- Lines the upper-arm shell of a sensing brace that many visitors try on, one after another.
- The shell is an open cuff: inside radius 33 mm, 103 mm long, reaching 120° to each side of its middle line. It springs open over arms up to 80 mm across.
- Along the middle line, screw ends and nuts lie sunk in the wall near both ends; no one should feel them.
- Straps pass through slots 3 mm wide, centred 104° to each side. They must run freely.
- A firm bend of the elbow loads the cuff with 15 N m, which the arm has to bear in comfort.
- Quantity: one a year.

Comfort asks for a soft layer over as much of the cuff as the straps allow. Flat foam, 3 mm thick, is laser-cut to a plain rectangle, bent into the cuff and stuck down with adhesive. A moulded liner would need a tool for a single piece, and the foam follows the cuff when it springs open.

The foam is closed-cell EVA, and the order says so. An open-cell one would soak up each visitor's sweat for the next, and once stuck down it can't be taken out and washed. On EVA the sweat stays on the surface, and the pad is wiped with disinfectant between visitors. The laser cuts it cleanly, and it bonds more readily than polyethylene foam.

The pad reaches 95° to each side. The slots begin at about 101°, so nearly 4 mm stay free beside them and the webbing doesn't rub the foam's edge.

It is 97 mm long in a 103 mm shell. It therefore covers the sunk nuts at both ends and spreads the elbow's moment over almost the full length, while 3 mm of bare shell at each end keep its edges from being peeled off by sleeves. On the glued side its developed width is 33 x 3.32 = 109 mm.

CAD program (CadQuery, mm):

```python
"""Upper arm pad."""

import math
import cadquery as cq


def polar(r, angle):
    return (r * math.cos(math.radians(angle)), r * math.sin(math.radians(angle)))


def round_arm(r, angle, centre):
    """A point at an angle from the cuff's middle line, on a circle about the arm."""
    s, c = polar(r, angle)[::-1]
    return (s, centre - c)


def arc_band(inner, outer, first, last, centre):
    middle = (first + last) / 2
    return (
        cq.Workplane("XY")
        .moveTo(*round_arm(inner, first, centre))
        .threePointArc(round_arm(inner, middle, centre), round_arm(inner, last, centre))
        .lineTo(*round_arm(outer, last, centre))
        .threePointArc(round_arm(outer, middle, centre), round_arm(outer, first, centre))
        .close()
    )


UPPER_PAD = (33, 95, 97, 3)  # closed-cell EVA foam, to be wiped between visitors


def pad(r, half, length, t):
    return arc_band(r - t, r, -half, half, r).extrude(length / 2, both=True)


result = pad(*UPPER_PAD)
```
